Two undriven wheels carry the tail of a 270 g floor toy at 0.2 m/s on smooth indoor floors. They turn together with a 2 mm steel axle that runs in the body's hangers, 6.5 mm above the floor; the body's underside is 7.5 mm above the axle. From a hanger's outer face the axle reaches out 4 mm, knurled from 0.5 to 3.6 mm behind its tip, and the wheel has to stay on it without rubbing the hanger. A 133 N press on the tail may put 67 N on one wheel. Wheels are pushed on by hand press, and 200,000 are used a year.

The axle height fixes the diameter at 13 mm, which leaves 1 mm under the body. These wheels only roll, so grip is no use and a bare ABS tread will do. Its edges are rounded by 1 mm, so they don't scratch.

A solid disc 3.6 mm wide would sink as it cools and take longer in the mould. I hollow it from the outer side, leaving a 1.5 mm tread, a 1.3 mm web and a hub 4.6 mm across.

The hub keeps the full 3.6 mm for the press fit: a 1.98 mm bore on the 2 mm axle, whose knurl bites into the ABS, with a lead-in on the side that goes on first. Under 67 N the 3.3 mm past the lead-in sees 67 / (2 × 3.3) = 10 MPa. Set 0.2 mm from the hanger, the wheel ends 0.2 mm short of the axle's tip.

The model, in FreeCAD:

```python
"""Rear wheel. The axle lies along z, and z = 0 is the face toward the hanger."""

import math
import FreeCAD as App
import Part
from FreeCAD import Vector

WALL, THIN = 1.5, 1.3  # tread; web
FINE_DRAFT = 0.6
LEAD_IN = 0.3
HUB = 4.6
KNURL_BORE = 1.98
REAR_WHEEL_D = 13
REAR_WHEEL_W = 3.6


def tan(degrees):
    return math.tan(math.radians(degrees))


def peg(x, y, z0, z1, d, draft=FINE_DRAFT):
    """A boss or core pin that is d across at z0 and narrows toward z1."""
    h = abs(z1 - z0)
    return Part.makeCone(d / 2, d / 2 - h * tan(draft), h, Vector(x, y, z0), Vector(0, 0, z1 - z0))


def bore(x, y, z0, z1, d):
    """A pin hole from its mouth at z0, with a lead-in, to z1; it is d across."""
    r, inward, along = d / 2, math.copysign(LEAD_IN, z1 - z0), Vector(0, 0, z1 - z0)
    mouth = Part.makeCone(r + LEAD_IN, r, LEAD_IN, Vector(x, y, z0), along)
    pin = Part.makeCylinder(r, abs(z1 - z0) - LEAD_IN, Vector(x, y, z0 + inward), along)
    return mouth.fuse(pin)


wheel = Part.makeCylinder(REAR_WHEEL_D / 2, REAR_WHEEL_W)
wheel = wheel.makeFillet(1, [e for e in wheel.Edges if isinstance(e.Curve, Part.Circle)])
pocket = peg(0, 0, REAR_WHEEL_W, THIN, REAR_WHEEL_D - 2 * WALL).cut(peg(0, 0, THIN, REAR_WHEEL_W, HUB))
wheel = wheel.cut(pocket)
wheel = wheel.cut(bore(0, 0, 0, REAR_WHEEL_W, KNURL_BORE))

result = wheel.removeSplitter()
Part.show(result)
```
